A drone's flight controller hangs in a case that is open at the bottom. Design the lid that closes it. 10,000 are needed a year.

Datum: x forward, y left, z up from the ground.

- The case's rim is at z 421. Half outline with corner radii: (198, 100, R8), (270, 100, R16), (270, 50, R12), (249, 30, R10); the other half mirrors it.
- A foam seal on the rim should be squeezed to 1.3 mm.
- Bosses for 3.5 mm tapping screws end level with the rim at (212, ±105) and (248, ±105).
- The barometers need outside air through a snap-in membrane vent for a 6 mm hole, facing down.
- Pipes fill the space below z 385, and also that behind x 190. The lid comes in from the front, no more than 8 mm below its seat.
- Crop spray and hosing; no load but the seal's.

The lid has to keep water out yet let air pressure through, and it must squeeze soft foam evenly. I mould it in PC-ABS as a shallow dish with a 2.4 mm wall. Its rim is at z 419.7 and its floor at z 397, which leaves 12 mm over the pipes and enough room to slide in 8 mm low.

The screws stand outside the sealed outline, so their holes need no sealing. Each passes through an ear 3 mm thick with a 3.9 mm hole. A round foot on the ear rises 1.3 mm above the rim and meets the case's boss. The screw therefore clamps plastic on plastic, and the foam stays at 1.3 mm.

The sides narrow toward the floor, with a broad bevel near the bottom, so the dish draws straight from its mould. The 6 mm vent hole is in the floor at (230, 60), where it faces down and water drains off the membrane.

The model, in FreeCAD:

```python
"""Avionics lid."""

import math

import FreeCAD as App
import Part
from FreeCAD import Vector

DRAFT = 1.0
RIB_DRAFT = 0.6
GASKET = 1.3
COVER_WALL = 2.4
COVER_EAR = 3
CASE_PLAN = [(198, 100, 8), (270, 100, 16), (270, 50, 12), (249, 30, 10)]
CASE_RIM = 421
CASE_BOTTOM = 397
VENT_D = 6
CASE_VENT = (230, 60)
CASE_LID_SCREWS = [(x, y) for x in (212, 248) for y in (-105, 105)]


def tan(degrees):
    return math.tan(math.radians(degrees))


def both_sides(half):
    """A plan from its left half."""
    return [*half, *((p[0], -p[1], *p[2:]) for p in reversed(half))]


def outline(points, inset=0.0, z=0.0):
    """A wire from corners (x, y) or (x, y, radius), moved in by inset."""
    corners = [Vector(p[0], p[1], z) for p in points]
    turn = math.copysign(1, sum(a.x * b.y - b.x * a.y for a, b in zip(corners, corners[1:] + corners[:1])))
    bends = []
    for k, corner in enumerate(corners):
        into = (corner - corners[k - 1]).normalize()
        away = (corners[(k + 1) % len(corners)] - corner).normalize()
        sweep = math.atan2(into.cross(away).z, into.dot(away))
        along = into + away
        p = corner + Vector(-along.y, along.x, 0) * (turn * inset / (1 + into.dot(away)))
        if len(points[k]) > 2:
            radius = points[k][2] - inset * turn * math.copysign(1, sweep)
            reach = radius * math.tan(abs(sweep) / 2)
            middle = p + (away - into).normalize() * (radius / math.cos(sweep / 2) - radius)
            bends.append((p - into * reach, middle, p + away * reach))
        else:
            bends.append((p, None, p))
    edges = []
    for (start, middle, end), following in zip(bends, bends[1:] + bends[:1]):
        if middle is not None:
            edges.append(Part.Arc(start, middle, end).toShape())
        edges.append(Part.LineSegment(end, following[0]).toShape())
    return Part.Wire(edges)


def tiers(levels):
    """A solid through levels (z, plan, inset)."""
    body = Part.makeLoft([outline(plan, inset, z) for z, plan, inset in levels], True, True)
    faces = []
    for face in body.Faces:
        # the straight sides are flat
        if isinstance(face.Surface, Part.BSplineSurface):
            points = [v.Point for v in face.OuterWire.OrderedVertexes]
            face = Part.Face(Part.makePolygon(points + points[:1]))
        faces.append(face)
    return Part.Solid(Part.Shell(faces))


def bosses(spots, d, z0, z1, draft=DRAFT):
    height = abs(z1 - z0)
    return [
        Part.makeCone(d / 2, d / 2 - height * tan(draft), height, Vector(x, y, z0), Vector(0, 0, z1 - z0))
        for x, y in spots
    ]


def holes(spots, d, z0, z1):
    return [Part.makeCylinder(d / 2, abs(z1 - z0), Vector(x, y, z0), Vector(0, 0, z1 - z0)) for x, y in spots]


def strip(a, b, width):
    """The plan of a rib from a to b."""
    side = Vector(a[1] - b[1], b[0] - a[0], 0).normalize() * (width / 2)
    return [(p[0] + s * side.x, p[1] + s * side.y) for p, s in ((a, -1), (b, -1), (b, 1), (a, 1))]


def ribs(lines, width, z0, z1, draft=RIB_DRAFT):
    plans = [strip(a, b, width) for a, b in lines]
    return [tiers([(z0, plan, 0), (z1, plan, abs(z1 - z0) * tan(draft))]) for plan in plans]


def case_lid_body(wall=0.0):
    plan = both_sides(CASE_PLAN)
    return tiers([
        (CASE_RIM - GASKET, plan, wall),
        (CASE_BOTTOM + 8 + wall * 0.3, plan, wall + 1),
        (CASE_BOTTOM + wall, plan, wall + 5 - wall * 0.5),
    ])


def make_avionics_lid():
    rim = CASE_RIM - GASKET
    lid = case_lid_body().multiFuse(
        ribs([((x, y), (x, y * 0.93)) for x, y in CASE_LID_SCREWS], 6, rim, rim - COVER_EAR + 0.3)
        + bosses(CASE_LID_SCREWS, 9.4, rim, rim - COVER_EAR)
        + bosses(CASE_LID_SCREWS, 7.6, rim, CASE_RIM)
    ).removeSplitter()
    lid = lid.cut(
        holes(CASE_LID_SCREWS, 3.9, CASE_RIM, rim - COVER_EAR)
        + [case_lid_body(COVER_WALL)]
        + holes([CASE_VENT], VENT_D, CASE_BOTTOM, CASE_BOTTOM + 3)
    )
    return lid.removeSplitter()


result = make_avionics_lid()
Part.show(result)
```
